Design the lid of a reaction wheel for a satellite. It closes the wheel in room air and must keep that air in, so in orbit it carries 1 bar from inside. It sits on a round base with a 180 mm flange; take the flange's top as height 0. A spigot 151.9 mm across rises 3 mm from it. Eight M4 screws on a 168 mm circle, 45° apart, hold the lid: four go into the base, four pass on into the bracket below. Inside spins a flywheel 144 mm across, whose rim reaches 58 mm, with a 16 mm nut in the middle that reaches 71 mm. The seal is a standard O-ring, 152 by 2 mm. Eight lids a year.

A flat lid would bulge under 1 bar, and would have to clear the nut over its whole width. I give it a conical roof that follows the wheel: 73 mm high inside at the middle, 61 mm at the wall. That leaves 2 mm over the nut, nearly 4 mm over the rim and 4 mm beside it.

Wall and roof are 2 mm thick. At the roof's edge the hoop stress is 0.1 × 76 / (2 × sin 11°), about 20 MPa. Bending at the corner adds to that, but 6061 stands 240 MPa.

The 152 mm bore centres on the spigot. At its foot a step 2.6 mm wide and 1.5 mm high makes the groove, with the base as its other sides. It squeezes the 2 mm O-ring by a quarter, and the ring fills about 80% of the space. The 4 mm flange takes the eight screws.

At eight a year I turn it from solid: the outside first, then the hollow in soft jaws, which support the thin wall.

The model, in CadQuery:

```python
"""Wheel cover."""

from math import cos, dist, radians, sin
import cadquery as cq

CLEAR = {4: 4.5}


def ring(r, count, start=0):
    return [(r * cos(radians(start + k * 360 / count)), r * sin(radians(start + k * 360 / count))) for k in range(count)]


WHEEL_D, WHEEL_FLANGE, COVER_BORE, COVER_T, COVER_FLANGE, COVER_EAVE, WHEEL_H = 180, 5, 152, 2, 4, 66, 80
COVER_SPOTS = ring(84, 4)
WHEEL_SPOTS = ring(84, 4, 45)
O_GROOVE = (2.6, 1.5)
COVER_H = WHEEL_H - WHEEL_FLANGE
WHEEL_COVER = [
    (COVER_BORE / 2 + O_GROOVE[0], 0), (WHEEL_D / 2, 0, 0.5), (WHEEL_D / 2, COVER_FLANGE, 0.5), (COVER_BORE / 2 + COVER_T, COVER_FLANGE),
    (COVER_BORE / 2 + COVER_T, COVER_EAVE - WHEEL_FLANGE + COVER_T, 2), (16, COVER_H), (0, COVER_H), (0, COVER_H - COVER_T), (16, COVER_H - COVER_T),
    (COVER_BORE / 2, COVER_EAVE - WHEEL_FLANGE, 1), (COVER_BORE / 2, O_GROOVE[1], 0.3), (COVER_BORE / 2 + O_GROOVE[0], O_GROOVE[1]),
]


def chamfered(profile):
    """The corners of a lathe profile; a third number chamfers that corner."""
    points = []
    for before, (r, z, *size), after in zip(profile[-1:] + profile[:-1], profile, profile[1:] + profile[:1]):
        if not size:
            points.append((r, z))
            continue
        for other in (before, after):
            f = size[0] / dist((r, z), other[:2])
            points.append((r + f * (other[0] - r), z + f * (other[1] - z)))
    return points


def make_wheel_cover():
    return (
        cq.Workplane("XZ")
        .polyline(chamfered(WHEEL_COVER))
        .close()
        .revolve(360, (0, 0, 0), (0, 1, 0))
        .copyWorkplane(cq.Workplane("XY"))
        .pushPoints(COVER_SPOTS + WHEEL_SPOTS)
        .circle(CLEAR[4] / 2)
        .cutBlind(COVER_FLANGE)
    )


result = make_wheel_cover()
```
